An air gripper's piston needs a soft stop at the end of its opening stroke. It arrives at up to 100 mm/s and is then held there by 344 N.

The stop sits on the piston's flat shoulder, 21 mm across, round a neck 13 mm in diameter and 1.5 mm high. Taking the shoulder as datum, the cylinder's flat roof should be met 1.5 mm above it. The roof has a central opening of 14.6 mm, and the cylinder wall is 25 mm across. Air enters along that wall and must not be blocked. The stop has to stay on the neck when the piston is carried upside down during assembly. It lives in greased, oil-free compressed air. We use 6,000 a year.

A plain flat ring does this, so it is die cut from 1.5 mm nitrile sheet and needs no mould. The sheet's thickness sets the stopping height directly.

The bore is 12.4 mm, stretched 0.6 mm over the neck, so the ring grips without glue. The outside is 20 mm. That keeps it on the 21 mm shoulder and leaves over 2 mm to the cylinder wall for air.

Only the part outside the roof's opening bears load: 344/(π/4 x (20² − 14.6²)) = 2.3 MPa. Hard nitrile, 90 Shore A, is chosen to limit how far the stop position shifts under that pressure.

The model, in build123d:

```python
"""Bumper."""

from build123d import *

BUMPER_D, BUMPER_BORE, BUMPER_T = 20, 12.4, 1.5  # 90 Shore A, stretched onto the neck
UP = (Align.CENTER, Align.CENTER, Align.MIN)
outer_d = BUMPER_D
bore_d = BUMPER_BORE
thickness = BUMPER_T

with BuildPart() as ring:
    Cylinder(outer_d / 2, thickness, align=UP)
    Hole(bore_d / 2)

result = ring.part
```
